This shaft carries a hand crank and two belt pulleys under the discs of a classroom electrostatic machine.

Positions are along the axis from the midplane between the discs, front positive. The front bearing is a blind 8 mm bore from +38.3 to +51.3. The rear bearing is an 8 mm bore from −38.3 to −57, open at both ends. Two pulleys with 8 mm bores are each fixed by an M4 set screw, at +33 and −33. On each, at +24 and −24, runs a 4 mm round polyurethane belt, stretched 5%, from a hub above. An insulating sleeve of 8.1 mm bore fills the space between them. The crank, also bored 8 mm, lies from −77 to −87 with its M4 set screw at −82. The pulley bosses limit end play, so the shaft must not touch the bottom of the blind bore.

The hand pushes with up to 15 N, 50 mm off the axis and centred at −108.6, at up to 120 rpm. Bearings get an occasional drop of oil. 300 a year.

Everything slides on from an end, so the shaft is one plain diameter over its whole length. I turn it from free-cutting steel, grind it to 7.96 mm for 0.04 mm of running play in the 8 mm bores, and blacken it.

It runs from +49 to −87, 136 mm in all. That puts 10.7 mm in the front bearing and leaves 2.3 mm to the bottom of the bore. The rear end is flush with the crank.

The hand bends the shaft most at the outer edge of the rear bearing: 15 N × 51.6 mm = 774 Nmm. The belts pull upward. I take 25 N in each strand, so 50 N on each pulley, which bends the shaft most at the rear pulley, 23.7 mm from the middle of its bearing: 50 N × 23.7 mm = 1185 Nmm. When the hand pushes down, the two add up to at most 1959 Nmm. Over a section modulus of 49.5 mm³ that is 40 MPa, with 8 MPa of shear from the 750 Nmm torque. Both are low for this steel.

Three milled flats, each 6 mm long and 3.3 mm from the axis, take the set screws, which then do not rely on friction alone. Burrs they raise stay below the journal surface. All three face the same way, so one clamping does them. The ends have 0.5 mm chamfers.

CAD program (OpenSCAD, mm):

```openscad
// Crankshaft.

$fn = 96;

RUN = 0.04;
SHAFT_D = 8;
BELT_AT = 24;
PULLEY_SCREW = 9;
SHAFT_FLAT = 3.3;
SHAFT_FRONT = 49;
SHAFT_REAR = 87;
SHAFT_CHAMFER = 0.5;
CRANK_T = 10;
FLAT_L = 6;
SHAFT_FLATS = [BELT_AT + PULLEY_SCREW, -BELT_AT - PULLEY_SCREW, CRANK_T / 2 - SHAFT_REAR];

module shaft() {
    r = (SHAFT_D - RUN) / 2;
    c = SHAFT_CHAMFER;
    rotate_extrude()
        polygon([
            [0, -SHAFT_REAR],
            [r - c, -SHAFT_REAR],
            [r, -SHAFT_REAR + c],
            [r, SHAFT_FRONT - c],
            [r - c, SHAFT_FRONT],
            [0, SHAFT_FRONT]
        ]);
}

module flats() {
    for (z = SHAFT_FLATS)
        translate([-SHAFT_D / 2, SHAFT_FLAT, z - FLAT_L / 2])
            cube([SHAFT_D, SHAFT_D, FLAT_L]);
}

difference() {
    shaft();
    flats();
}
```
